- Housing for the left fan of a mist blower. It stands on a flat deck, 83 mm below the fan's axis.
- Datum: the axis at the front face; z rearward, y up, x to the machine's right, mm.
- Fan: 119 diameter, from z 5 to 47. Behind it a motor, 66 diameter, to z 109. Three M4 threads in the fan's back on a 100 circle, at 30, 150 and 270 degrees; screws 25 long.
- Intake and outlet shells: one on each end face, 65 apart, six 3.5 tapping screws on a 135 circle.
- Deck: four such screws from below at x ±33, z 24 and 54.
- Liquid connector: 14 diameter x 9, then 8 diameter to 20, in the front face at y 85. Its 4 mm tube must pass the fan and leave rearward within the outlet shell.
- The motor's lead, 7 thick, leaves to the machine's left.
- About 1 kg of fan; sun, spray, 35 °C.
- 120 a year.

This is a ring, a foot, a connector block and a tube duct in one. At 120 a year I print it in ASA, which stands sun and spray, and let it rest on its rear face.

The ring is 148 mm outside. A 120 mm bore takes the fan as far as a ledge at 47 mm; behind that it narrows to 80 mm round the motor. The 18 mm behind the ledge leaves 7 mm of each 25 mm screw in the fan. The 14 mm wall has room for the shells' pilot holes, 2.7 mm wide and 15 deep.

The block on top rises to 106 mm and holds the connector. From there an 8 mm wide duct leads the tube over the fan and down to the rear opening. The duct's front end and the hole for the lead are pointed, so they close without support. The foot is 84 mm wide and 52 long, under the rear of the ring.

The model, in build123d:

```python
"""Left blower body."""

from math import cos, radians, sin, tan
from build123d import *

SIDES = {"left": 1, "right": -1}
Y = Vector(0, 1, 0)
Z = Vector(0, 0, 1)


def polar(length, angle, start=(0, 0)):
    return (start[0] + length * cos(radians(angle)), start[1] + length * sin(radians(angle)))


def flip(v, side=-1):
    v = Vector(v)
    return Vector(side * v.X, v.Y, v.Z)


def seat(point, way, x_dir=None):
    """A place at a point, with its z axis along way."""
    return Location(Plane(Vector(point), x_dir=x_dir, z_dir=Vector(way)))


CLEARANCE = {3: 3.4, 4: 4.5, 5: 5.5, 6: 6.6, 8: 8.5, 10: 11}
TAPPING_PILOT = 2.7
DECK_Z = 485
BLOWER_Z = 568
BLOWER_D, BLOWER_L, BLOWER_BORE, BLOWER_PCD, BLOWER_LEDGE = 148, 65, 120, 135, 47
FAN_MOTOR_D = 66
FAN_PCD = 100
BLOCK_W = 30
BLOCK_TOP = 106
VALVE_UP = 85
INSERT = (14, 9)
PEDESTAL_W, PEDESTAL_L, PEDESTAL_HOLES = 84, 52, [(-33, 24), (33, 24), (-33, 54), (33, 54)]
BLOWER_SCREW_ANGLES = range(0, 360, 60)
TUBE_NOSE = (8, 20)


def rod(d, z0, z1, mode=Mode.ADD):
    with Locations((0, 0, (z0 + z1) / 2)):
        Cylinder(d / 2, abs(z1 - z0), mode=mode)


def bore(d, z0, z1):
    rod(d, z0, z1, Mode.SUBTRACT)


def block(x, y, z, mode=Mode.ADD):
    with Locations((sum(x) / 2, sum(y) / 2, sum(z) / 2)):
        Box(abs(x[1] - x[0]), abs(y[1] - y[0]), abs(z[1] - z[0]), mode=mode)


def outline(corners, radius=0):
    """A face through corners (u, v) or (u, v, radius of the corner)."""
    points = [Vector(*c[:2]) for c in corners]
    with BuildSketch() as shape:
        with BuildLine():
            ends = []
            for k, corner in enumerate(corners):
                r, here = corner[2] if len(corner) > 2 else radius, points[k]
                back, ahead = (points[k - 1] - here).normalized(), (points[(k + 1) % len(points)] - here).normalized()
                half = radians(back.get_angle(ahead)) / 2
                ends.append((here + back * (r / tan(half)), here + ahead * (r / tan(half))))
                if r:
                    ThreePointArc(ends[-1][0], here + (back + ahead).normalized() * (r / sin(half) - r), ends[-1][1])
            for (_, start), (end, _) in zip(ends, ends[1:] + ends[:1]):
                Line(start, end)
        make_face()
    face = shape.sketch.face()
    return face if face.normal_at().Z > 0 else -face


BLOWER_HOLES = [polar(BLOWER_PCD / 2, a) for a in BLOWER_SCREW_ANGLES]
FAN_HOLES = [polar(FAN_PCD / 2, a) for a in (30, 150, 270)]
LEAD_ANGLE = 210
LEAD_AT = 58
LEAD_D = 8
BLOWER_UP = BLOWER_Z - DECK_Z
side = SIDES["left"]

with BuildPart() as body:
    rod(BLOWER_D, 0, BLOWER_L)
    chamfer(body.edges().filter_by(GeomType.CIRCLE), 0.6)
    with BuildSketch():  # the block on top, which takes the liquid connector
        add(outline([(-BLOCK_W / 2 - 4, 60), (BLOCK_W / 2 + 4, 60), (BLOCK_W / 2 - 1, BLOCK_TOP, 7), (1 - BLOCK_W / 2, BLOCK_TOP, 7)]))
    extrude(amount=BLOWER_L)
    block((-PEDESTAL_W / 2, PEDESTAL_W / 2), (-BLOWER_UP, -50), (BLOWER_L - PEDESTAL_L, BLOWER_L))
    bore(BLOWER_BORE, 0, BLOWER_LEDGE)
    bore(FAN_MOTOR_D + 14, 0, BLOWER_L)
    for top, end in ((70, BLOWER_L), (VALVE_UP + 5, 48)):  # the liquid tube passes the fan here
        with BuildSketch(Plane.XZ.offset(-30)):
            Polygon((0, 10), (4, 14), (4, end), (-4, end), (-4, 14))
        extrude(amount=30 - top, mode=Mode.SUBTRACT)
    with Locations((0, VALVE_UP)):
        bore(INSERT[0] + 0.2, 0, INSERT[1] + 0.2)
        bore(TUBE_NOSE[0] + 0.4, 0, TUBE_NOSE[1] + 2)
    with BuildSketch(Plane((0, 0, LEAD_AT), x_dir=-Z, z_dir=flip((*polar(1, LEAD_ANGLE), 0), side))):  # for the motor's lead; pointed
        Circle(LEAD_D / 2)
        Rectangle(LEAD_D / 2, LEAD_D / 2, rotation=-45, align=Align.MIN)
    extrude(amount=BLOWER_D, mode=Mode.SUBTRACT)
    with Locations(*BLOWER_HOLES):
        bore(TAPPING_PILOT, 0, 15)
        bore(TAPPING_PILOT, BLOWER_L, BLOWER_L - 15)
    with Locations(*FAN_HOLES):
        bore(CLEARANCE[4], BLOWER_LEDGE, BLOWER_L)
    with Locations(*[seat((x, -BLOWER_UP, z), Y) for x, z in PEDESTAL_HOLES]):
        bore(TAPPING_PILOT, 0, 14)

result = body.part
```
